The customer wants a glazed door whose opening ends in a soft curve at the top, not a straight line. This rail makes that curve.

Measure down from the door's top edge and forward from its rear face. The rail joins two uprights, 213 mm apart and 22 mm thick; the right one carries the hinges. A glazing grille, 12 mm thick, is cut to follow your lower edge and is glued to it. Its back is 15 mm forward. Behind the grille lies a flat, square-topped pane, 4 mm thick, with its top edge at 39.5 mm. It needs 1.5 mm of room above, and a wooden strip 11 mm thick behind it, held by two 25 mm pins.

Keep the rail within 110 mm of the top edge. It helps to hold up the free side of the door: allow 20 N at the far upright. Painted, 200 a year.

A curved edge in front and a square pane behind can share one piece if the rail has two depths. At the back it is only 38 mm high. In front, a lip 7 mm thick hangs lower and carries the curve. It dips to 89 mm in the middle and rises to 47 mm at the free side and 57 mm at the hinges, ending in 20 mm flats that meet the uprights squarely.

The pane leaves little height for the joints. Two 8 mm dowels an end, 12 and 29 mm down, keep 5 mm of wood above the rebate. If this rail alone held the free side, 20 N x 213 mm over their 17 mm spacing would pull one and push the other with 250 N. That is about 0.5 MPa on 20 mm of glued dowel.

I use beech, routed on both faces. The top edge carries a small rounded bead, and two 1.1 mm pilots take the pins.

CAD program (OpenSCAD, mm):

```openscad
/*
Right door top rail.

x counts from the door's free edge, y up from its lower edge (the top edge is at 808) and z forward from its rear face.
*/

$fn = 96;

FRAME_T = 22;
DOWEL_D = 8;
DOWEL_END = 21;
OPENING_H = 814;
EDGE_R = 2;
QUIRK_D = 4;
QUIRK_DEEP = 1.5;
GLASS_T = 4;
DOOR_W = 312;
DOOR_GAP = 3;
LOCK_STILE = 52;
HINGE_STILE = 47;
DOOR_H = OPENING_H - 2 * DOOR_GAP;
QUIRK_IN = 7.5;  // the groove behind the edge bead
BEAD_PROUD = 5;
GRILLE_T = 12;
BAR_X = (LOCK_STILE + DOOR_W - HINGE_STILE) / 2;
// lower edge of the top rail
WAVE_PEAK = 761;
WAVE_DIP = 719;
WAVE_SHOULDER = 751;
WAVE_FLAT = 20;
WAVE_STEPS = 32;  // segments per arc
// for the pane
REBATE_W = 9;
REBATE_DEEP = FRAME_T - GRILLE_T + BEAD_PROUD;
REBATE_TOP = WAVE_PEAK + REBATE_W;
STRIP_T = REBATE_DEEP - GLASS_T;
// pins along the glazing strips
SHORT_NAILS = [-60, 60];
NAIL_L = 25;
NAIL_PILOT = 1.1;
DOOR_DOWEL_YS = [DOOR_H - 29, DOOR_H - 12];

x0 = LOCK_STILE;
x1 = DOOR_W - HINGE_STILE;
crest0 = x0 + WAVE_FLAT;
crest1 = x1 - WAVE_FLAT;
eps = 0.01;

// radius and sweep of an arc that starts level and runs dx along, dy up or down
function arc_r(dx, dy) = (dx * dx + dy * dy) / (2 * dy);
function arc_sweep(dx, dy) = 2 * atan(dy / dx);

// points of an arc from angle a0 to a1, without the first one
function arc(centre, r, a0, a1) = [
    for (i = [1 : WAVE_STEPS])
        let (a = a0 + (a1 - a0) * i / WAVE_STEPS)
            centre + r * [cos(a), sin(a)]
];

module rail_profile() {
    dx0 = (BAR_X - crest0) / 2;
    dy0 = (WAVE_PEAK - WAVE_DIP) / 2;
    r0 = arc_r(dx0, dy0);
    sweep0 = arc_sweep(dx0, dy0);

    dx1 = (crest1 - BAR_X) / 2;
    dy1 = (WAVE_SHOULDER - WAVE_DIP) / 2;
    r1 = arc_r(dx1, dy1);
    sweep1 = arc_sweep(dx1, dy1);

    polygon(concat(
        [[x0, WAVE_PEAK], [crest0, WAVE_PEAK]],
        arc([crest0, WAVE_PEAK - r0], r0, 90, 90 - sweep0),
        arc([BAR_X, WAVE_DIP + r0], r0, 270 - sweep0, 270),
        arc([BAR_X, WAVE_DIP + r1], r1, 270, 270 + sweep1),
        arc([crest1, WAVE_SHOULDER - r1], r1, 90 + sweep1, 90),
        [[x1, WAVE_SHOULDER], [x1, DOOR_H], [x0, DOOR_H]]
    ));
}

// waste outside the rounded top front edge
module edge_round() {
    translate([x0 - eps, DOOR_H - EDGE_R, FRAME_T - EDGE_R])
        rotate([90, 0, 90])
            linear_extrude(x1 - x0 + 2 * eps)
                difference() {
                    square(EDGE_R + eps);
                    circle(r = EDGE_R);
                }
}

difference() {
    // rail with its waved lower edge
    linear_extrude(FRAME_T) rail_profile();
    edge_round();

    // groove behind the edge bead
    translate([x0 - eps, DOOR_H - QUIRK_IN, FRAME_T + QUIRK_D / 2 - QUIRK_DEEP])
        rotate([0, 90, 0])
            cylinder(d = QUIRK_D, h = x1 - x0 + 2 * eps);

    // rebate for the pane
    translate([x0 - eps, WAVE_DIP - eps, -eps])
        cube([x1 - x0 + 2 * eps, REBATE_TOP - WAVE_DIP + eps, REBATE_DEEP + eps]);

    // dowel holes in both ends
    for (x = [x0 - eps, x1 - DOWEL_END], y = DOOR_DOWEL_YS)
        translate([x, y, FRAME_T / 2])
            rotate([0, 90, 0])
                cylinder(d = DOWEL_D, h = DOWEL_END + eps);

    // pilot holes for the glazing strip's pins
    for (x = SHORT_NAILS)
        translate([BAR_X + x, REBATE_TOP - eps, STRIP_T / 2])
            rotate([-90, 0, 0])
                cylinder(d = NAIL_PILOT, h = NAIL_L / 2 + eps);
}
```
